- Carries a toy quadcopter's propeller and turns it at up to 6,800 rpm.
- Datum: top face of the upper bush, z up; mm.
- Two sintered bronze bushes, bore 2.00: z 0 to −2, and −9.8 to −11.8. The shaft goes in from above.
- Plastic gear: pressed on from below until it meets the lower bush; bore 1.44, z −11.8 to −15.3. It takes the lift.
- Propeller hub: a socket from z 0.45 to 5.7, with a 1.2 mm floor above it and a 1.8 mm hole for a central screw, 4 long. It must come off for repair and may not slip.
- Up and down play of the rotor: 0.15.
- Torque 7.9 mN m at peak, lift 0.75 N; at rest the propeller's weight bears down.
- 400,000 a year, outdoors.

Three diameters in a row, largest on top, let the shaft drop through both bushes and take the gear last. That shape can be turned from 3.2 mm stainless hexagon bar on sliding-head lathes, which suits 400,000 a year, though over half of the bar becomes chips. Heading would save that, but the hexagon would take 16 mm of 2 mm wire, or 8 diameters, and two blows gather only about 4.5. Only the journal is then ground.

- **Top:** a hexagon, 3.2 mm across flats, drives the hub without slip. It is drilled and tapped M1.6 for the hub's screw, which leaves 0.8 mm of wall at the flats. Its underside rests on the upper bush when the rotor stands still.
- **Journal:** 1.97 mm, for 0.03 mm of clearance in the bushes. It ends 0.4 mm inside the lower bush, so the gear meets the bush and not the shaft's step. A 0.15 mm feeler under the hexagon sets the play as the gear goes on.
- **Lower end:** 1.5 mm, knurled for the gear. Peak torque gives 16 × 7.9 / (π × 1.5³) = 12 MPa of shear.

CAD program (CadQuery, mm):

```python
"""Rotor shaft. The gear is pressed on until it meets the lower bush, with a feeler gauge under the hexagon: that sets the rotor's float.

The brief's datum, the top face of the upper bush, is at z = 16.9 here. The knurl is drawn plain.
"""

import math

import cadquery as cq

BUSH_Z = 5.1
CARRIER_TOP = 16.9
CROWN_HUB = (1.6, BUSH_Z)
ROTOR_FLOAT, SHAFT_STEP = 0.15, BUSH_Z + 0.4  # the journal ends inside the lower bush, clear of the gear
JOURNAL, KNURL_D, HEX_AF, HEX_Z, TAP_DEPTH, DRILL_DEPTH = 1.97, 1.5, 3.2, (CARRIER_TOP + ROTOR_FLOAT, 22.6), 3.4, 4.2

tip = CROWN_HUB[0]
shaft = (
    cq.Workplane("XZ")
    .polyline([
        (0, tip),
        (KNURL_D / 2 - 0.15, tip),
        (KNURL_D / 2, tip + 0.25),
        (KNURL_D / 2, SHAFT_STEP),
        (JOURNAL / 2, SHAFT_STEP),
        (JOURNAL / 2, HEX_Z[0]),
        (0, HEX_Z[0]),
    ])
    .close()
    .revolve(360, (0, 0, 0), (0, 1, 0))
)

hexagon = (
    cq.Workplane("XY", origin=(0, 0, HEX_Z[0]))
    .polygon(6, HEX_AF / math.cos(math.pi / 6))
    .extrude(HEX_Z[1] - HEX_Z[0])
)

# M1.6 for the hub screw
top = HEX_Z[1]
tapped_hole = (
    cq.Workplane("XZ")
    .polyline([
        (0, top),
        (0, top - DRILL_DEPTH - 0.37),
        (0.625, top - DRILL_DEPTH),
        (0.625, top - TAP_DEPTH),
        (0.8, top - TAP_DEPTH),
        (0.8, top),
    ])
    .close()
    .revolve(360, (0, 0, 0), (0, 1, 0))
)

result = shaft.union(hexagon).cut(tapped_hole)
```
